A sterile grip slides up over the fixed post of a surgical lamp and must be caught there by a sprung pin, which a fingertip frees with less than 20 N. Distances are from the post's axis. The pin works in a cross hole: 8 mm wide from the post's side to 5 mm beyond the axis, then a 2.5 mm web with a 4.2 mm hole, then a 9 mm opening to the far side. The spring, 6.5 mm outside and 5.3 mm inside, stands on the web and is 15 mm long free and 11 mm as fitted. The grip's bore has a radius of 15.2 mm at the pin, with a flared mouth and an 8.2 mm side hole. The pin must not fall out when the grip is off. It is wiped with disinfectant; 1,000 a year.

Daily disinfectant and a sliding fit call for stainless steel, here 303, turned from bar in two chuckings. The head is 7.9 mm across, for the 8 mm hole, and ends 19 mm from the axis, so it stands 3.8 mm into the grip's side hole. Its edge is rounded to 2.5 mm, so the grip's flared mouth pushes it in without a finger.

Behind the head, a 5 mm stem centres the spring. The stem's shoulder meets the web after 4.5 mm, 0.7 mm more than the grip needs, and before the spring is solid. At release the spring is 7.8 mm short of its free length, which at 0.92 N/mm is 7 N.

The last step, 4 mm across, passes the web and has a groove for a standard retaining ring. The ring stops against the web's back and keeps the pin in the post.

The model, in OpenSCAD:

```openscad
// Lock pin. Along z from the post's axis: round nose, spring seat, stop shoulder, stem with a ring groove.

$fn = 96;
eps = 0.01;

CIRCLIP = [3.8, 0.5, 0.4, 6];  // for a 4 mm shaft; first the groove's bottom diameter and width
STEM_D = 4;
LATCH_D = 8;
LATCH_TRAVEL = 4.5;
LATCH_OUT = 19;
LATCH_FLOOR = -5;
LATCH_WEB = 2.5;
LATCH_SPRING = [6.5, 0.6, 11, 15];  // spring: outside, wire, fitted, free
NOSE_R = 2.5;

r = (LATCH_D - 0.1) / 2;
seat = LATCH_FLOOR + LATCH_SPRING[2];
stop = LATCH_FLOOR + LATCH_TRAVEL;
back = LATCH_FLOOR - LATCH_WEB;

// The DIN 471 groove of a shaft, upward from z.
module groove(d, z) {
    bottom = CIRCLIP[0];
    width = CIRCLIP[1];
    translate([0, 0, z])
        difference() {
            cylinder(d = d + 1, h = width);
            translate([0, 0, -eps])
                cylinder(d = bottom, h = width + 2 * eps);
        }
}

module lock_pin() {
    steps = $fn / 4;
    nose = [
        for (i = [0 : steps])
            let (a = 90 - 90 * i / steps)
            [r - NOSE_R + NOSE_R * cos(a), LATCH_OUT - NOSE_R + NOSE_R * sin(a)]
    ];

    difference() {
        rotate_extrude()
            polygon(concat(
                [[0, LATCH_OUT]],
                nose,
                [
                    [r, seat],
                    [2.5, seat],
                    [2.5, stop],
                    [STEM_D / 2, stop],
                    [STEM_D / 2, back - 2],
                    [0, back - 2]
                ]
            ));
        groove(STEM_D, back - CIRCLIP[1]);
    }
}

lock_pin();
```
